Water leaves the boiler of a stovetop coffee maker through this part, pushed up by steam pressure into a funnel of coffee. Above the boiler's inside floor, the funnel's collar, with a 12.0 mm bore, runs from 42.55 to 47.55 mm; the part is fixed in it and hangs free below. The boiler is about 105 mm across inside near the floor, and no more than 60 ml may stay behind, yet the inlet must not throttle the flow and a little water should remain to protect the heated floor. It stands in boiling water, and the yearly need is 50,000.

Each millimetre under the inlet leaves about 9 ml behind. I stop the tube 6 mm above the floor, which leaves about 50 ml once the boiler's rounded foot is counted.

The inlet stays free: the gap round the tube's edge is π x 11 x 6 = 207 mm², against 95 mm² in the bore.

At the top the tube goes 3 mm into the collar, enough to hold it straight while it is welded. That makes it 39.55 mm long.

Stock tube in stainless steel 304, 12 mm outside with a 0.5 mm wall, needs only cutting, deburring and passivating. A plain square end does the job, so there is nothing else to form.

The part in FreeCAD (millimetres):

```python
"""Dip tube, upright, with its inlet at z = 0, which is 6 mm above the boiler's inside floor.

Heights ending in _Z are counted from the hob, 3 mm below that floor.
"""

import FreeCAD as App
import Part
from FreeCAD import Vector

BASE_T = 2
BOILER_T = 1.0
LIP_Z = 97
LIP_STEP = 0.45
FUNNEL_DEPTH = 46
TUBE_R, TUBE_T, DIP_GAP = 6, 0.5, 6  # outside radius, wall, and gap under the inlet
COLLAR_H, COLLAR_LAP = 5, 3  # the funnel's collar, and how far the tube is pushed into it
FUNNEL_Z = LIP_Z - LIP_STEP
DIP_Z = BASE_T + BOILER_T + DIP_GAP
DIP_L = FUNNEL_Z - FUNNEL_DEPTH - COLLAR_H + COLLAR_LAP - DIP_Z

outside = Part.makeCylinder(TUBE_R, DIP_L)
bore = Part.makeCylinder(TUBE_R - TUBE_T, DIP_L)

result = outside.cut(bore)
Part.show(result)
```
